- What the pilot presses to switch a survey drone on. It also shows the light of the lit switch below it.
- Datum: z 0 at the finger face, at rest.
- Switch plunger: 4 mm across, its top at z -11.9; travel 1.5.
- The switch's fixed collar ends at z -16.9.
- The drone's roof is lifted off and set back over the cap at every pack change. It has a 10.2 mm hole and, under it, a foam ring with a 7 mm bore, 13.5 mm outside, from z -1.5 to -3.5, which must seal on the cap and still let it slide.
- Finger force only; sun, dust and light rain.
- One per aircraft, 1,000 a year.

Light has to travel up to the finger, so the cap is a clear polycarbonate tube with a closed face 2 mm thick. The core behind the face is about 3 mm wide. It keeps the wall moderate for moulding and gives the lamp a straight path.

The body grows from 8.6 mm near the top to 9 mm at the open end. It therefore squeezes the 7 mm foam ring by about a quarter of its width, enough to seal without gripping hard. A 1 mm bevel brings the face down to 6.6 mm, so the ring slides over the cap when the roof is set down.

A socket of 4.1 mm, 2.5 mm deep, is bonded on the plunger. The cap ends at z -14.4. Pressed by 1.5 mm, it still stays 1 mm above the switch's collar. The gate is at the open end, hidden under the roof.

The part in FreeCAD (millimetres):

```python
"""Button cap. The light guide on the switch's plunger; z = 0 is its face."""

import FreeCAD as App
import Part
from FreeCAD import Vector

SUN_Z = 121
SUN_PAD = (40, 25, 1.5)
BRIDGE_TOP = SUN_Z - SUN_PAD[2]
BUTTON_D = 9
BUTTON_TOP = 139.4
BUTTON_LEAD_IN = 1


def turned(points):
    """An outline (radius, z) turned about z."""
    outline = [Vector(x, 0, z) for x, z in points]
    face = Part.Face(Part.makePolygon(outline + outline[:1]))
    return face.revolve(Vector(0, 0, 0), Vector(0, 0, 1), 360)


r, socket = BUTTON_D / 2, BUTTON_TOP - BRIDGE_TOP - 8
cap = turned([(0, 0), (r - 0.2 - BUTTON_LEAD_IN, 0), (r - 0.2, -BUTTON_LEAD_IN), (r, -socket - 2.5), (2.05, -socket - 2.5), (2.05, -socket), (1.6, -socket), (1.45, -2), (0, -2)])

result = cap
Part.show(result)
```
